This part holds a disk drive's platters on the motor hub. Datum: spindle axis and the top platter's upper face.

- The stack below is 13.4 mm of aluminium platters and spacers, 97 g in all. The platter's bore is 25 mm; the spacer under it is 31.5 mm across.
- The stainless hub's top lies 0.05 mm below the datum face. Its collar, 12.97 mm across, centres the clamp.
- The hub has six M2 threads on a 20.2 mm circle. Screw heads are 4 mm across and 0.9 mm high; torque is 0.12 N m.
- Hold the stack against 200 g sideways, also after cooling by 60 K.
- Carry a balance ring of 0.5 mm wire, and leave places for balancing weights.
- Heads swing in to radius 20 mm. The cover is 2.4 mm above the datum face.
- It turns at 7,200 rpm. 1,000,000 a year.

Sideways shock is 0.097 x 1,962 = 190 N. The screws give 0.12/(0.2 x 0.002) = 300 N each, 1,800 N together, and friction of 0.15 on two faces holds 540 N.

That force has to survive cold, so the clamp is a spring. Only its rim, from radius 13.5 to 15.75 mm, touches the platter, directly over the spacer. The middle is relieved by 0.15 mm and dishes by an estimated 0.05 mm. Cooling takes back about 0.005 mm, a tenth.

I estimate 750 MPa in the middle, which calls for hardened 420 stainless. The clamp is turned, drilled and hardened; then foot and bore are ground, because they set flatness and centring. The 13 mm bore has 0.015 mm of play a side on the collar.

At 2.1 mm thick, the clamp sinks the screw heads flush in 0.9 mm counterbores. Six plain holes between them take balancing weights, and a groove under the outer lip holds the wire ring.

The model, in CadQuery:

```python
"""Disk clamp. It bears on the top platter with its rim alone; the screws, at 0.12 N m, dish its hardened middle by 0.05."""

import cadquery as cq

SPACER_D = 31.5
CLAMP_T, CLAMP_RELIEF, CLAMP_BORE, CLAMP_FOOT_R = 2.1, 0.15, 13, 13.5
GROOVE_R, GROOVE_Z, GROOVE_W, LIP_R = 15.1, 0.45, 0.6, 15.4
CLAMP_TOP = [(CLAMP_BORE / 2 + 0.4, CLAMP_T), (13.2, CLAMP_T), (13.8, 1.5), (LIP_R - 0.25, 1.5), (LIP_R, 1.25),
             (LIP_R, GROOVE_Z + GROOVE_W), (GROOVE_R, GROOVE_Z + GROOVE_W), (GROOVE_R, GROOVE_Z), (SPACER_D / 2, GROOVE_Z)]
SCREW_CIRCLE_R = 10.1
CLAMP_SCREWS = 6
CLAMP_HOLE_D, COUNTERBORE_D, HEAD_T = 2.4, 4.3, 0.9


def turned(profile):
    """A solid of revolution about z, from corners (radius, z)."""
    return cq.Workplane("XZ").polyline(profile).close().revolve(360, (0, 0, 0), (0, 1, 0))


clamp = turned([(CLAMP_BORE / 2, CLAMP_T - 0.4), *CLAMP_TOP, (SPACER_D / 2, 0), (CLAMP_FOOT_R, 0),
                (CLAMP_FOOT_R - 0.5, CLAMP_RELIEF), (CLAMP_BORE / 2, CLAMP_RELIEF)])

# The clamp's screws and, turned by half a step, its balance holes.
clamp = (
    clamp.faces(">Z").workplane(origin=(0, 0, CLAMP_T))
    .polarArray(SCREW_CIRCLE_R, 0, 360, CLAMP_SCREWS)
    .cboreHole(CLAMP_HOLE_D, COUNTERBORE_D, HEAD_T)
    .faces(">Z").workplane(origin=(0, 0, CLAMP_T))
    .polarArray(SCREW_CIRCLE_R, 0.5 * 360 / CLAMP_SCREWS, 360, CLAMP_SCREWS)
    .hole(CLAMP_HOLE_D)
)

result = clamp
```
